Seal a 15 inch touchscreen against the steel hood in front of it, so that rain and cleaning water stay out of the kiosk.

Datum: the middle of the glass, y toward the viewer. The glass is y = 0, and the hood's flat inner face is y = 2 once the screen is clamped. The hood's window is 304 x 228 mm, centred, and equals the visible picture. Round it the hood has a flat land at least 15 mm wide. The screen can be taken out for service, and the seal should then stay with the hood.

The clamp is thin sheet and can't press hard. Temperatures are those of a shop window in summer and winter. Twenty kiosks a year, one seal in each.

The gap of 2 mm is given, and the clamp is weak, so the seal must be soft. Closed-cell EPDM foam, 3 mm thick, is squeezed by a third to fill the gap. Closed cells keep water from soaking through, and EPDM stands sun and frost.

The inside is 304 x 228 mm, flush with the hood's window, so it hides none of the picture. The strip is 6 mm wide, which makes the outside 316 x 240 mm. A narrow strip needs less force to squeeze and still lies wholly on the land.

It is laser-cut as one closed frame, so there is no joint at a corner to leak. For 20 a year a cutting die isn't worth having. It is glued to the hood and stays there when the screen comes out.

The model, in CadQuery:

```python
"""Screen gasket. As cut. The screen squeezes it by a third."""

import cadquery as cq

FOAM = 3
VIEW_W = 304
VIEW_H = 228
GASKET_W = 6


def window(width, height, radius=2):
    """A rounded rectangle through the foam."""
    return cq.Workplane("XZ").rect(width, height).extrude(-FOAM).edges("|Y").fillet(radius)


gasket = window(VIEW_W + 2 * GASKET_W, VIEW_H + 2 * GASKET_W, 4).cut(window(VIEW_W, VIEW_H))

result = gasket
```
